A suction fan in a window cleaning robot needs a housing that holds its motor and guides 6 L/s of air upward. Datum: the fan axis on the upper face of the inlet plate below. The plate has a locating ring, 66.1 mm outside and 1.5 mm high, and screw holes at (-21, 34.6), (10, 39), (21, -34.6) and (-10, -39). The impeller is 60 mm across and its back lies at 11.5 mm. It turns at up to 26,000 rpm. The motor, 28 mm across, hangs above it with its mounting face at 32 mm, four M3 threads on a 16 mm circle and an 8 mm pilot. A round driver board, 48 mm across, goes at 39 mm, with screws at (-11.5, 11.5) and (11.5, -11.5). Four 1.4 mm wires at 2.5 mm pitch climb past at y = 35.7. Above 8 mm, a tower of 75.6 mm bore surrounds everything, with outlets from 19 mm up. 60,000 a year.

Motor and impeller must stay in line at 26,000 rpm beside a warm motor, so one moulding in PA6-GF30 holds both motor and air path.

The outer wall has a 33.2 mm inside radius at its foot, which fits over the locating ring and leaves about 3 mm round the impeller. Air turns upward there through a ring-shaped gap, at about 10 m/s. Nine slanted vanes cross the gap. They guide the air and also carry the motor's cup.

The cup is 36 mm inside, so 4 mm stays free round the motor. Its deck lies 1.5 mm above the impeller's back. The cup's floor has the pilot hole, four screw holes and four 8 mm windows for cooling air and the motor's leads. Two posts on top bear the driver board.

On the outside, a channel takes the four wires, and a comb at its top snaps over them. The comb reaches radius 37.5 mm, just inside the tower. Side walls are about 1.6 mm, and the flange has four lugs for the screws.

The part in build123d (millimetres):

```python
"""Fan casing. Z counts from the window glass, so the brief's datum lies at Z = FAN_Z, 59 mm."""

import functools
import math
from build123d import *

WALL = 2
DRAFT = 1
SLOPE = math.tan(math.radians(DRAFT))
PAD_Y = 75  # from the fan axis to that of each of the robot's two cleaning pads; FAN_POSTS is measured from a pad's axis
SMALL_BOSS, SMALL_PILOT, SMALL_CLEAR = 4.8, 1.75, 2.6  # ISO 7049 ST2.2 tapping screws
FAN_POSTS = [(-21, -40.4), (10, -36)]
INLET_Z = 57
FAN_Z = INLET_Z + WALL
FAN_R, FAN_RIM_Z, FAN_DECK_Z, VANES = 33.2, 78, 72, 9
FAN_WALL, LUG_D = 1.6, 6.2
IMPELLER_R = 30
SEAT_Z = 70.5
FAN_MOTOR_H = 20.5
FAN_PILOT = 8
FAN_SCREW_R = 8
CUP_R, CUP_Z = 18, SEAT_Z + FAN_MOTOR_H
DRIVER_Z = 98
DRIVER_SCREWS = [(-11.5, 11.5), (11.5, -11.5)]
RISER_Y, RISER_D, COMB_R, COMB_T = 35.7, 1.4, 37.5, 3  # the driver's four wires climb in a channel of the casing, and snap into a comb at its top
SERIES = {"XH": (2.5, 4.9, 6.1, 2.3, 9.2), "PH": (2, 3.9, 4.8, 1.35, 6.25)}  # JST: pitch, end width, height, pins to back, pins to mouth


def polar(r, angle, y=0):
    return r * math.cos(math.radians(angle)), y + r * math.sin(math.radians(angle))


def both_ends(points):
    """Points given from a pad's axis, counted from the fan axis instead, and then the same points half a turn round it."""
    return [(s * x, s * (y + PAD_Y)) for s in (1, -1) for x, y in points]


FAN_LUGS = both_ends(FAN_POSTS)
FAN_MOTOR_SCREWS = [polar(FAN_SCREW_R, 45 + 90 * k) for k in range(4)]


def section(points, plane=Plane.XZ):
    """A closed outline; a third number rounds that corner."""
    with BuildSketch(plane) as sketch:
        Polygon(*[p[:2] for p in points], align=None)
        for x, y, r in (p for p in points if len(p) == 3):
            fillet(sketch.vertices().sort_by_distance((x, y))[0], r)
    return sketch.sketch


def turned(points, arc=360):
    """An (r, z) outline revolved about Z."""
    with BuildPart() as part:
        revolve(section(points, Plane.XZ.rotated((0, 0, -arc / 2 if arc < 360 else 0))), Axis.Z, arc)
    return part.part


def post(d, root, tip):
    """A boss or core pin, d at its tip, drafted toward its root."""
    return turned([(0, root), (d / 2 + SLOPE * abs(tip - root), root), (d / 2, tip), (0, tip)])


def pilot(d, mouth, floor, taper=0.55):
    """A screw's pilot hole or a seat, d across at half its depth, with a lead-in."""
    lead, lean = math.copysign(0.4, floor - mouth), (abs(floor - mouth) - 0.4) / 2 * math.tan(math.radians(taper))
    return turned([(0, mouth), (d / 2 + 0.4, mouth), (d / 2 + lean, mouth + lead), (d / 2 - lean, floor), (0, floor)])


def prism(sketch, z0, z1, taper=0):
    """A plan outline from z0 to z1, narrowing by the taper."""
    with BuildPart() as part:
        root = Plane((0, 0, z0), z_dir=(0, 0, z1 - z0))
        extrude(sketch.moved(Pos(0, 0, z0)), abs(z1 - z0), dir=root.z_dir)
        if taper:
            draft(part.faces().filter_by(Axis.Z, reverse=True), root, taper)
    return part.part


def rounded(w, h, r=0):
    with BuildSketch() as sketch:
        RectangleRounded(w, h, r) if r else Rectangle(w, h)
    return sketch.sketch


def rib(a, b, t, root, tip):
    """A drafted rib from a to b in plan, t thick at its root."""
    along = Vector(b) - Vector(a)
    place = Location((Vector(a) + Vector(b)) / 2, (0, 0, math.degrees(math.atan2(along.Y, along.X))))
    return prism(place * rounded(along.length, t), root, tip, 0.7 if abs(tip - root) > 3 else 0)


def wire_channel():
    return prism(Pos(0, FAN_R + FAN_WALL + 2.7) * rounded(10.2, 6), FAN_Z, FAN_RIM_Z - COMB_T, 0.7)


def fan_flange():
    with BuildSketch() as sketch:
        Circle(FAN_R + FAN_WALL)
        for x, y in FAN_LUGS:
            SlotCenterPoint((0.9 * x, 0.9 * y), (x, y), LUG_D)
        with Locations(*FAN_LUGS):
            Circle(SMALL_CLEAR / 2, mode=Mode.SUBTRACT)
    return sketch.sketch


@functools.cache
def make_fan_casing():
    lean, deck, top = (FAN_DECK_Z - FAN_Z) * SLOPE, FAN_DECK_Z + FAN_WALL, CUP_Z + WALL
    with BuildPart() as riser:
        add(prism(Pos(0, FAN_R + 3.3) * rounded(13.2, 6), FAN_Z, FAN_RIM_Z, 0.6))
        add(post(2 * COMB_R, FAN_Z, FAN_RIM_Z), mode=Mode.INTERSECT)
    with BuildSketch() as comb:
        with Locations((0, RISER_Y)), GridLocations(SERIES["XH"][0], 0, 4, 1):
            Circle(RISER_D / 2 + 0.05)
            Rectangle(RISER_D - 0.25, 3, align=(Align.CENTER, Align.MIN))
    with BuildPart() as casing:
        with BuildSketch(Plane.XY.offset(FAN_Z)):
            add(fan_flange())
            Circle(FAN_R + 1, mode=Mode.SUBTRACT)
        extrude(amount=WALL)
        add(turned([(FAN_R, FAN_Z), (FAN_R + FAN_WALL, FAN_Z), (FAN_R + FAN_WALL, FAN_Z + WALL), (FAN_R + FAN_WALL - 0.3, FAN_RIM_Z), (FAN_R - lean + 0.1, FAN_RIM_Z), (FAN_R - lean, FAN_DECK_Z)]))
        add(turned([(CUP_R + 0.35, FAN_DECK_Z), (IMPELLER_R - 1, FAN_DECK_Z), (IMPELLER_R - 1, deck), (CUP_R + FAN_WALL + 0.35, deck, 1), (CUP_R + FAN_WALL, top, 1), (0, top), (0, CUP_Z), (CUP_R, CUP_Z)]))
        add(riser.part)
        add(wire_channel(), mode=Mode.SUBTRACT)
        add(prism(comb.sketch, FAN_RIM_Z - COMB_T, FAN_RIM_Z), mode=Mode.SUBTRACT)
        with PolarLocations(0, VANES):
            add(rib((CUP_R + 1.2, 0), (FAN_R + 0.3, -4), 1.4, FAN_DECK_Z, FAN_RIM_Z))
        with Locations(*DRIVER_SCREWS):
            add(post(SMALL_BOSS, top, DRIVER_Z))
            add(pilot(SMALL_PILOT, DRIVER_Z, CUP_Z), mode=Mode.SUBTRACT)
        with BuildSketch(Plane.XY.offset(CUP_Z)):
            Circle(FAN_PILOT / 2 + 0.05)
            with Locations(*FAN_MOTOR_SCREWS):
                Circle(1.6)
            with PolarLocations(12.4, 4):  # cooling air and the phase leads
                RectangleRounded(8, 8, 1.5)
        extrude(amount=WALL, mode=Mode.SUBTRACT)
    return casing.part


result = make_fan_casing()
```
